Two of these carry a robot's mount on a covered linear track, one on each side, reaching up through slots in the covers. At two per track, 300 are needed a year.

Taken from the saddle's top (z 0) and the dowel line (x 0, outward positive), in mm:
- The right slot, the tighter one, runs from x −11 to 11. The outer cover's lip has its underside at z 17; its side wall is at x 25.
- The centre cover's screw heads reach z 20.6. The mount's floor must pass over them, with its underside no higher than z 32.
- Saddle: M5 threads at x 16, y ±21.5 and ±64.5; 6 mm dowels at y ±22, standing 8 proud.
- Mount floor: M6 screws at y 0 and ±60, and 6 mm dowels at y ±22, all on x 0. The dowels are on the left side only; on the right the floor has no holes for them, and the part's upper dowel holes stay empty.
- Load: half of 48 kg, 650 N of lift from a shove, and 1.1 kN along y in a crash.

The right slot is 22 mm wide, so the post is 18 and runs with 2 mm on each side. The saddle's screws lie outside the slot, at x 16. They go in a foot that steps outward under the cover's lip, to x 23.

The foot is 11 mm thick with its screw seats sunk 1. An M5 head then ends at z 15, 2 mm below the lip. The lift acts 23 mm from the toe's edge and the four screws only 7, so each may see 650 × 23/7/4 = 530 N, which is little for an M5.

At 27 mm high the post holds the mount 6 mm above the cover's screws. It also has room for dowel holes from both ends, one above the other, with about 4 mm between their points. Below, one hole is reamed and the other is a slot along y.

The step is a plain section 150 mm long, milled from 6061 and anodised. It fits either side when turned round.

The part in build123d (millimetres):

```python
"""Riser."""

import math
from dataclasses import dataclass
from build123d import *

UP = (0, 0, 1)
DOWN = (0, 0, -1)
PITCH = {2.5: 0.45, 3: 0.5, 4: 0.7, 5: 0.8, 6: 1, 8: 1.25}
CLEARANCE = {2.5: 2.9, 3: 3.4, 4: 4.5, 5: 5.5, 6: 6.6, 8: 9, 10: 11}
COUNTERBORE = {4: 8, 5: 9.5, 6: 11, 8: 14}
RUN_OUT = 3  # pitches of drilled hole beyond a blind thread
LEAD_IN = 0.5
DOWEL_D = 6
DOWEL_HOLE = 8.5
SLOT_W = DOWEL_D + 0.02
ALONG_Y = (0, 2, 0)


@dataclass(frozen=True)
class Holes:
    """Like holes that start at points and run along way. kind: tap or clear (d is the screw's size), drill, spot, ream, bore or slot."""
    kind: str
    d: float
    depth: float
    points: list
    way: tuple = DOWN
    blind: bool = False
    sunk: float = 0  # depth of the counterbore
    stretch: tuple = None  # from centre to centre of a slot's ends


def row(count, pitch):
    return [(k - (count - 1) / 2) * pitch for k in range(count)]


def grid(us, vs):
    return [(u, v) for u in us for v in vs]


def at_z(z, pattern):
    return [(x, y, z) for x, y in pattern]


SADDLE_W = 216
RISER_X, POST_W, RISER_H, RISER_FOOT_H = 85, 18, 27, 11
RISER_L = 150
RISER_TOE = SADDLE_W / 2 - RISER_X
RISER_PATTERN = grid([16], row(4, 43))
RISER_DOWEL_Y, POST_SCREW_Y = row(2, 44), row(3, 60)


def dowel_pair(depth, points, way, stretch, blind=True, name="dowel"):
    """A reamed hole that places a piece, and a slot toward it that only stops it turning."""
    return {name: Holes("ream", DOWEL_D, depth, points[:1], way, blind), f"{name} slot": Holes("slot", SLOT_W, depth, points[1:], way, blind, stretch=stretch)}


RISER_HOLES = {
    "foot screws": Holes("clear", 5, RISER_FOOT_H, at_z(RISER_FOOT_H, RISER_PATTERN), sunk=1),
    "floor screws": Holes("tap", 6, 15, at_z(RISER_H, grid([0], POST_SCREW_Y)), blind=True),
    "floor dowels": Holes("ream", DOWEL_D, DOWEL_HOLE, at_z(RISER_H, grid([0], RISER_DOWEL_Y)), blind=True),
    **dowel_pair(DOWEL_HOLE, at_z(0, grid([0], RISER_DOWEL_Y)), UP, ALONG_Y, name="saddle dowel"),
}
RISER_SECTION = [(-POST_W / 2, 0), (RISER_TOE, 0), (RISER_TOE, RISER_FOOT_H), (POST_W / 2, RISER_FOOT_H), (POST_W / 2, RISER_H), (-POST_W / 2, RISER_H)]


def pierce(*groups):
    """Cuts groups of holes into the part being built."""
    for h in groups:
        with Locations(*[Plane(p, x_dir=h.stretch, z_dir=-Vector(h.way)).location for p in h.points]):
            if h.kind in ("ream", "bore"):
                add(fitted_hole(h), mode=Mode.SUBTRACT)
            elif h.kind == "slot":
                add(fitted_slot(h), mode=Mode.SUBTRACT)
            elif h.sunk:
                CounterBoreHole(CLEARANCE[h.d] / 2, COUNTERBORE[h.d] / 2, h.sunk, h.depth)
            else:
                Hole((CLEARANCE[h.d] if h.kind == "clear" else h.d) / 2, h.depth)
            if h.blind and h.kind == "tap":
                Hole(pilot(h)[0] / 2, pilot(h)[1])


def fitted_hole(h):
    """The room that a reamed or bored hole takes, with its lead-in; a blind reamed one ends in the drill's point."""
    r, (drill, deep) = h.d / 2, pilot(h)
    end = [(drill / 2, -h.depth), (drill / 2, -deep), (0, -deep - 0.3 * drill)] if h.blind and h.kind == "ream" else [(0, -h.depth)]
    with BuildPart() as room:
        revolve(outline([(0, 0), (r + LEAD_IN, 0), (r, -LEAD_IN), (r, -h.depth), *end]), Axis.Z)
    return room.part


def fitted_slot(h):
    """The room that a dowel's slot takes, with its lead-in."""
    with BuildPart() as room:
        with BuildSketch():
            SlotCenterToCenter(math.hypot(*h.stretch), h.d)
        extrude(amount=-h.depth)
        with BuildSketch():
            SlotCenterToCenter(math.hypot(*h.stretch), h.d + 2 * LEAD_IN)
        extrude(amount=-LEAD_IN, taper=45)
    return room.part


def pilot(h):
    """Diameter and depth of the hole drilled ahead of a tap or reamer."""
    return (round(h.d - PITCH[h.d], 2), h.depth + RUN_OUT * PITCH[h.d]) if h.kind == "tap" else (h.d - 0.15, h.depth + 1)


def outline(points, plane=Plane.XZ, radius=0):
    """A closed polygon as a sketch, with rounded corners if a radius is given."""
    with BuildSketch(plane) as sketch:
        with BuildLine():
            Polyline(*points, close=True)
        make_face()
        if radius:
            fillet(sketch.vertices(), radius)
    return sketch.sketch


with BuildPart() as part:
    extrude(outline(RISER_SECTION), RISER_L / 2, both=True)
    pierce(*RISER_HOLES.values())

result = part.part
```
